In a robot's wrist, an intermediate gear runs on a ball bearing with a 17 mm bore, 12 mm wide, and this pin carries the bearing's inner ring on the iron housing. The housing has a round seat, 24 mm across and 5 deep, with an M10 thread in its floor; the bearing begins 9 mm above that floor, and a washer and screw come down on top of it. Both neighbouring gears push the same way, with 1.7 kN together at peak, and the gear room is packed with grease; 40 a year.

The seat should take the side load, and the M10 screw should only clamp. So the pin has a foot of 23.98 that fits the seat closely, and a 10.5 mm hole through which the screw passes without touching.

The foot is 9 high, of which 4 stands out of the housing. Its shoulder carries the inner ring and holds the bearing off the casting. Above it the journal is 17.01, a light press fit, and 12 long, so that it ends level with the bearing. A bearing may be up to 0.12 narrower than its nominal 12, so the washer closes on the pin; the press fit holds the ring, and the washer keeps it from working off.

The hole leaves a 3.25 mm wall in the journal. The gear's middle lies 8 mm above its root, and on that lever the 1.7 kN gives 33 N/mm². The screw presses harder: tightened to 48 N m, it clamps with about 30 kN, which puts 210 N/mm² on the journal's 140 mm². Together that is 243, and normalised C45 yields at about 305, so it needs no hardening. But 48 N m is the limit: the full 83 N m of a class 12.9 screw would clamp with about 51 kN, or 360 N/mm², and crush the journal. The whole pin is turned from bar, with 0.5 mm lead-ins for seat and bearing.

The model, in build123d:

```python
"""Idler pin."""

import math
from collections import namedtuple
from functools import cache
from build123d import *

LEAD = 0.8  # lead-in chamfers
Ring = namedtuple("Ring", "bore d width")
IDLER_BEARING = Ring(17, 40, 12)
IDLER_FOOT = 9


def outline(points):
    """A polygon; a third number rounds that corner."""
    with BuildSketch() as sketch:
        Polygon(*[p[:2] for p in points], align=None)
        for x, y, radius in (p for p in points if len(p) > 2):
            fillet(sketch.vertices().sort_by_distance((x, y, 0))[0], radius)
    return sketch.sketch


def turned(points, at=Plane.XY, mode=Mode.ADD):
    """Revolves a profile of (radius, z) about the plane's normal."""
    revolve(Plane(at.origin, at.x_dir, -at.y_dir) * outline(points), Axis(at.origin, at.z_dir), mode=mode)


def stepped(z, steps, at=Plane.XY, mode=Mode.ADD, lead=LEAD):
    """A shaft, or with Mode.SUBTRACT a bore: (diameter, up to z) steps from z, with a lead-in on every outer corner."""
    way = 1 if mode == Mode.ADD else -1
    sizes, points = [-way * math.inf, *(d for d, _ in steps), -way * math.inf], [(0, z)]
    for k, (d, to) in enumerate(steps):
        first, last = (way * (d - other) > 2 * lead + 0.2 for other in (sizes[k], sizes[k + 2]))
        points += [(d / 2 - way * lead, z), (d / 2, z + lead)] if first else [(d / 2, z)]
        points += [(d / 2, to - lead), (d / 2 - way * lead, to)] if last else [(d / 2, to)]
        z = to
    turned([*points, (0, z)], at, mode)


@cache
def make_idler_pin():
    with BuildPart() as pin:
        stepped(0, [(24 - 0.02, IDLER_FOOT), (IDLER_BEARING.bore + 0.01, IDLER_FOOT + IDLER_BEARING.width)], lead=0.5)
        Hole(5.25)
    return pin.part


result = make_idler_pin()
```
